Light roof rafters meet a ridge tube at right angles in plan, and something must hold each one in place while it is welded, then stay as part of the joint. The ridge is 25.4 mm thick and 50.8 mm high. Two M8 bolts cross it at mid-height, 20 and 50 mm along from the rafter's side face, and each bolt serves both sides of the ridge. The rafter is a 25.4 mm square steel tube with 2 mm walls and slopes down at 9°. In use, about 350 N hangs on its ridge end. Six are fitted per roof, 60 a year in total, indoors and painted with the frame.

A flat plate against the ridge is enough: its end edge is the locating face for the rafter. I cut it by laser from 3.04 mm S235, 70 mm long and 40 mm high, with 6 mm corner radii.

Two bolts keep it from turning, which a single one would not. The holes are 9 mm and stand 30 mm apart about the plate's middle, so either end can face the rafter and the same piece fits left and right of the ridge.

The rafter is welded to the end edge over about 25 mm. With a 2 mm throat, 350 N gives 7 MPa there. The plate's thickness suits the rafter's 2 mm wall, so both heat evenly. At 40 mm high it stays about 5 mm inside the ridge's top and bottom edges and does not stand out.

The model, in CadQuery:

```python
"""Rafter ear."""

import cadquery as cq

THICK = 3.04
CLEAR = {3: 3.4, 4: 4.5, 5: 5.5, 6: 6.6, 8: 9}
EAR = (70, 40)
EAR_HOLES = [(-15, 0), (15, 0)]

result = (
    cq.Workplane("XY")
    .rect(*EAR)
    .extrude(THICK)
    .edges("|Z")
    .fillet(6)
    .faces(">Z")
    .workplane(origin=(0, 0, THICK))
    .pushPoints(EAR_HOLES)
    .hole(CLEAR[8])
)
```
